A 7 mm power lead leaves a motor's plastic outlet through its end wall. We need the seal between lead and outlet, good for IP67 in oil mist, 6,000 a year.

Heights are from the gasket on which the outlet stands. The lead's axis is at 4.3 mm. The wall is 1.8 mm thick and has a round-topped notch of 4.2 mm radius about that axis; below it the sides flare by 6° down to the gasket, where the notch is open. Inside the wall is a pocket 2.5 mm long, closed by a rib, 8.6 mm high under the roof and 23 mm wide. The seal must not slip out when the lead is moved, and should keep the sheath off the notch's edge. A separate clamp takes the lead's pull. The lead is threaded through before its plug is fitted.

Oil mist points to nitrile rubber, and the seal is pressed in a simple mould that parts at its inner end.

It has to seal in two places. On the lead, a 6.3 mm bore is 10% under the sheath and grips it all round. In the outlet, the neck follows the notch's shape with a 4.5 mm radius, 0.3 mm more than the notch. The whole bush is 8.8 mm high for a space of 8.6, so closing the outlet presses its flat underside onto the gasket. There the notch is open, and the rubber has to complete the seal.

A flange 14 mm wide and 2.5 thick fits between wall and rib. It is wider than the notch, so the bush can't be drawn out through the wall. The neck stands 1.5 mm out of the wall, which keeps the sheath off the plastic edge when the lead bends.

CAD program (CadQuery, mm):

```python
"""Outlet bush. The rubber that seals and grips the power lead; z = 0 is its inner end, y = 0 its underside on the gasket, and y points up to the outlet's roof"""

from math import cos, radians, sin, tan
import cadquery as cq

OUTLET_H = 10.1
OUTLET_WALL = 1.8
OUTLET_ROOF = 1.5
BUSH_FLANGE_W, BUSH_FLANGE_T, BUSH_OUT, BUSH_SQUEEZE = 14, 2.5, 1.5, 0.2
POWER_LEAD_D = 7
LEAD_SEAL = 0.9  # the bush's free bore, as a share of the lead
POWER_LEAD_H = (OUTLET_H - OUTLET_ROOF) / 2


def polar(r, angle):
    return r * cos(radians(angle)), r * sin(radians(angle))


def lean(height, draft):
    """How far a drafted wall leans over a height."""
    return height * tan(radians(draft))


def lead_notch(r):
    """A round-topped notch about the power lead, open toward the gasket."""
    flare = 6
    x, y = polar(r, flare)
    foot = x + lean(POWER_LEAD_H + y, flare)
    return (
        cq.Workplane("XY")
        .moveTo(-x, POWER_LEAD_H + y)
        .lineTo(-foot, 0)
        .lineTo(foot, 0)
        .lineTo(x, POWER_LEAD_H + y)
        .threePointArc((0, POWER_LEAD_H + r), (-x, POWER_LEAD_H + y))
        .close()
    )


bush = (
    cq.Workplane("XY")
    .box(
        BUSH_FLANGE_W,
        2 * POWER_LEAD_H + BUSH_SQUEEZE,
        BUSH_FLANGE_T,
        centered=(True, False, False),
    )
    .union(lead_notch(POWER_LEAD_H + BUSH_SQUEEZE).extrude(BUSH_FLANGE_T + OUTLET_WALL + BUSH_OUT))
    .moveTo(0, POWER_LEAD_H + BUSH_SQUEEZE / 2)
    .circle(LEAD_SEAL * POWER_LEAD_D / 2)
    .cutThruAll()
)

result = bush
```
